When the shin of a prosthetic leg swings straight, a flat metal tooth should land softly and quietly before it comes to rest on steel. Two of these parts share the landing, each taking about 0.12 J, thousands of times a day, amid sweat and traces of grease. Each sits in a steel pocket 12.8 mm wide and 5 mm high with 1.6 mm corners. The tooth must first touch it 4.8 mm from the pocket's floor, and stops on the surrounding steel 3.8 mm from that floor. The yearly need is 100.

The travel is fixed: about 1 mm out of 4.8, a squeeze of 20%. The part is cut from 4.76 mm sheet, whose thickness gives the first contact. Such sheet commonly varies by about 0.5 mm, which is half the travel. At 5.26 mm the piece would have 242 mm³ for the 235 mm³ that the pocket holds below the tooth, and would keep the tooth off the steel. At 4.26 mm it would be squeezed by only 0.46 mm, and store 0.03 J. So the sheet is measured first, and pieces are cut only where it is 4.7 to 4.9 mm thick.

Rubber keeps its volume, so it must have somewhere to go. At 12 x 4 mm with 1.5 mm corners it covers 46 mm². Squeezed by 20% it spreads to 58 mm², and the pocket offers 62. A piece that filled the pocket from the start would be almost rigid.

Its 219 mm³ must store 0.12 J at that strain, which asks for a modulus of 0.12 J / (½ x 0.2² x 219 mm³) = 27 MPa. That calls for a hard grade, 90 Shore A. NBR stands the grease. The piece is a plain block and is glued to the pocket's floor.

CAD program (build123d, mm):

```python
"""Bumper."""

import math
from build123d import *

BUMPER = (12, 4, 4.76)


def rounded(points):
    """The face inside corners (x, y, radius)."""
    arcs = []
    for a, b, c in zip(points[-1:] + points, points, points[1:] + points[:1]):
        corner, r = Vector(*b[:2]), b[2]
        u, v = (Vector(*a[:2]) - corner).normalized(), (Vector(*c[:2]) - corner).normalized()
        half = math.acos(u.dot(v)) / 2
        arcs.append((corner + u * r / math.tan(half), corner + (u + v).normalized() * r * (1 / math.sin(half) - 1), corner + v * r / math.tan(half)))
    with BuildSketch() as sketch:
        with BuildLine():
            for arc, following, point in zip(arcs, arcs[1:] + arcs[:1], points):
                if point[2]:
                    ThreePointArc(*arc)
                Line(arc[2], following[0])
        make_face()
    face = sketch.face()
    return face if face.normal_at().Z > 0 else -face


def pad(x, y, r):
    """A rectangle between two values each of x and y, with round corners."""
    return rounded([(x[0], y[0], r), (x[1], y[0], r), (x[1], y[1], r), (x[0], y[1], r)])


def bumper_outline():
    return pad((-BUMPER[0] / 2, BUMPER[0] / 2), (-BUMPER[1] / 2, BUMPER[1] / 2), 1.5)


outline = bumper_outline()
thickness = BUMPER[2]

with BuildPart() as body:
    extrude(outline, thickness, dir=(0, 0, 1))

result = body.part
```
